Needed 1,000 times a year, this panel closes the back of an indoor robot's chassis, braces its two side plates, vents the motors and carries the main switch. In mm forward from the drive axis and up from the floor, the plates' rear edges run from (-46.5, 49) to (-41, 82.5), their inner faces are 137.4 apart, and M3 screws pass through each at (-36.6, 59.1) and (-34.8, 70.5). The rocker switch sits near the right-hand end with its long side upright; its body is 18.9 x 12.7 under a 21 x 15 rim, it clips behind the panel, and a thumb may press it with 10 N.

The panel follows the side plates' sloping rear edge, so it leans 9° from upright and is 31 mm tall. It is 2.28 mm 5052, laser-cut, with a 14 mm flange bent at each end for two M3 clinch nuts.

The switch opening is 19.4 x 13 mm. That gives the body 0.5 and 0.3 mm of play, and the rim still covers every edge. Its centre is 53 mm from the middle, which leaves 4.7 mm of flat sheet before the bend.

Beside the opening only 11.6 mm of the panel's height remains. A 10 N press, 15.7 mm from the side plate, bends it by about 139 N mm, or 14 MPa.

Three slots, 3.4 mm wide, vent the motors. The longest is 86 mm and stops 3.5 mm short of the switch opening.

CAD program (build123d, mm):

```python
"""Rear panel, drawn lying flat: x runs up it from its lower edge, y to the robot's left, and z = 0 is its outer face, which looks to the rear.

The origin lies 46 behind the drive axis and 51 above the floor.
"""

import functools
from build123d import *

SHEET = 2.28
BEND_OUT = 2 * SHEET  # outside radius of every bend
SIDE_Y = 71  # outer face of the side plates
INNER_Y = SIDE_Y - SHEET
WEB_Y = INNER_Y - BEND_OUT  # where a cross panel starts to bend into its flanges
CLINCH_HOLE = 4.2
FLANGE_DEPTH, FLANGE_HOLE = 14, 8  # flanges of the cross panels, from the panel's face; the holes clear the bend
REAR_LENGTH = 31
REAR_HOLES = (9.5, 21)
SWITCH_Y, SWITCH_CUT = -53, (19.4, 13)  # cut-out for a 21 x 15 rocker switch
GRILLE_PITCH, GRILLE_SLOT, GRILLE_LENGTHS = 7.6, 3.4, (77, 86, 77)
cached = functools.cache


def outline(corners):
    """A face through corners (x, y) or (x, y, radius)."""
    points = [c[:2] for c in corners]
    area = sum(a[0] * b[1] - b[0] * a[1] for a, b in zip(points, points[1:] + points[:1]))
    with BuildSketch() as face:
        Polygon(*(points if area > 0 else points[::-1]), align=None)
        for x, y, radius in (c for c in corners if len(c) == 3):
            fillet(face.vertices().sort_by_distance((x, y, 0))[0], radius)
    return face.sketch


def bend(x, y, z):
    """A square bend along x between the limits x, about the line (y, z), from the top round to +y."""
    with BuildSketch(Plane.YZ.offset(x[0])) as section:
        with Locations((y, z)):
            Circle(BEND_OUT)
            Circle(BEND_OUT - SHEET, mode=Mode.SUBTRACT)
            Rectangle(BEND_OUT, BEND_OUT, align=Align.MIN, mode=Mode.INTERSECT)
    return extrude(section.sketch, x[1] - x[0], dir=(1, 0, 0), mode=Mode.PRIVATE)


def cross_panel(web, start, end, holes, cut_back=0):
    """A panel under z = 0 with a flange down each side from start to end, which takes clinch nuts."""
    with BuildPart() as panel:
        extrude(web, SHEET, dir=(0, 0, -1))
        with BuildSketch(Plane.XZ.offset(-INNER_Y)):
            add(outline([(start, -BEND_OUT), (start, -FLANGE_DEPTH, 2), (end - cut_back, -FLANGE_DEPTH, 2), (end, -BEND_OUT)]))
            with Locations(*((x, -FLANGE_HOLE) for x in holes)):
                Circle(CLINCH_HOLE / 2, mode=Mode.SUBTRACT)
        flange = extrude(amount=SHEET, mode=Mode.PRIVATE) + bend((start, end), WEB_Y, -BEND_OUT)
        add([flange, flange.mirror(Plane.XZ)])
    return panel.part


def grille(middle):
    with BuildSketch() as slots:
        for k, length in enumerate(GRILLE_LENGTHS):
            with Locations((middle + (k - 1) * GRILLE_PITCH, 0)):
                SlotOverall(length, GRILLE_SLOT, 90)
    return slots.sketch


@cached
def make_rear_panel():
    with BuildSketch() as web:
        Rectangle(REAR_LENGTH, 2 * WEB_Y, align=(Align.MIN, Align.CENTER))
        add(grille(REAR_LENGTH / 2), mode=Mode.SUBTRACT)
        with Locations((REAR_LENGTH / 2, SWITCH_Y)):
            Rectangle(*SWITCH_CUT, mode=Mode.SUBTRACT)
    return cross_panel(web.sketch, 0, REAR_LENGTH, REAR_HOLES)


result = make_rear_panel()
```
